- Keeps the enamelled coils of a 48 V motor off the steel in one stator slot. 240,000 a year.
- The slot, measured from the shaft axis along its middle: tooth tips at 24.6 mm, where it is 6.45 mm wide inside; floor at 37.3 mm, 13.3 mm wide. Corners are R0.5 at the tips and R1 at the floor. The mouth between the tips is 3 mm and must stay open for the winding needle.
- In the slot's depth, the wires take 11.8 mm and a closing wedge 0.35 mm.
- Core length: 40 ±0.25 mm. A plastic insulator on each end leaves an opening 0.3 mm larger all round than the slot, with a 0.4 mm lead-in.
- The winding runs at about 85 °C and is varnished after assembly.

The slot is 12.7 mm deep. Wires and wedge leave 0.55 mm of that for two thicknesses of insulation, so I use 0.25 mm film. PET stands the temperature and keeps a fold made hot.

A steel-rule die cuts the blank and a heated form folds it to the slot's floor, both flanks and the undersides of the tooth tips. It stops at the edges of the 3 mm mouth, so the needle's way stays open while the steel beside the wedge is covered. The folds follow the slot's R1 and R0.5 corners, which lets the film lie against the steel.

The liner is 42 mm long and stands 1 mm out at each end. That carries it past the insulator's lead-in, so no bare core edge faces the wire. On the longest core 1.75 mm of overlap remains between the two ends. Slot and wedge trap the liner until the varnish bonds it.

The part in CadQuery (millimetres):

```python
"""Slot liner. Film folded to the slot's floor, flanks and tooth tips."""

import math
import cadquery as cq

stack = 40
slots = 12
needle_w, needle_play = 2.4, 0.3  # the winder's needle, which passes each slot from mouth to floor
tooth_w, slot_mouth = 6.5, needle_w + 2 * needle_play
slot_top, slot_floor, slot_top_r, slot_floor_r = 24.6, 37.3, 0.5, 1
liner_t, liner_proud = 0.25, 1


def cornered(corners, length):
    """A prism through (x, y, radius) corners."""
    prism = cq.Workplane("XY").polyline([corner[:2] for corner in corners]).close().extrude(length)
    for x, y, radius in corners:
        if radius:
            prism = prism.edges(cq.selectors.NearestToPointSelector((x, y, length / 2))).fillet(radius)
    return prism


slot_pitch = 360 / slots


def slot_half(x):
    """Half a slot's width at x from the axis, between parallel-sided teeth."""
    half = math.radians(slot_pitch / 2)
    return (x * math.sin(half) - tooth_w / 2) / math.cos(half)


liner_length = stack + 2 * liner_proud


def liner_corners(depth):
    """(x, y, radius) from a tooth tip to the slot's floor, at this depth into the film."""
    top, floor, flank = slot_top + depth, slot_floor - depth, depth / math.cos(math.radians(slot_pitch / 2))
    return [(top, slot_mouth / 2, 0), (top, slot_half(top) - flank, slot_top_r - depth), (floor, slot_half(floor) - flank, slot_floor_r - depth)]


side = liner_corners(liner_t)[::-1] + liner_corners(0)
liner = cornered(side + [(x, -y, r) for x, y, r in side[::-1]], liner_length)

result = liner
```
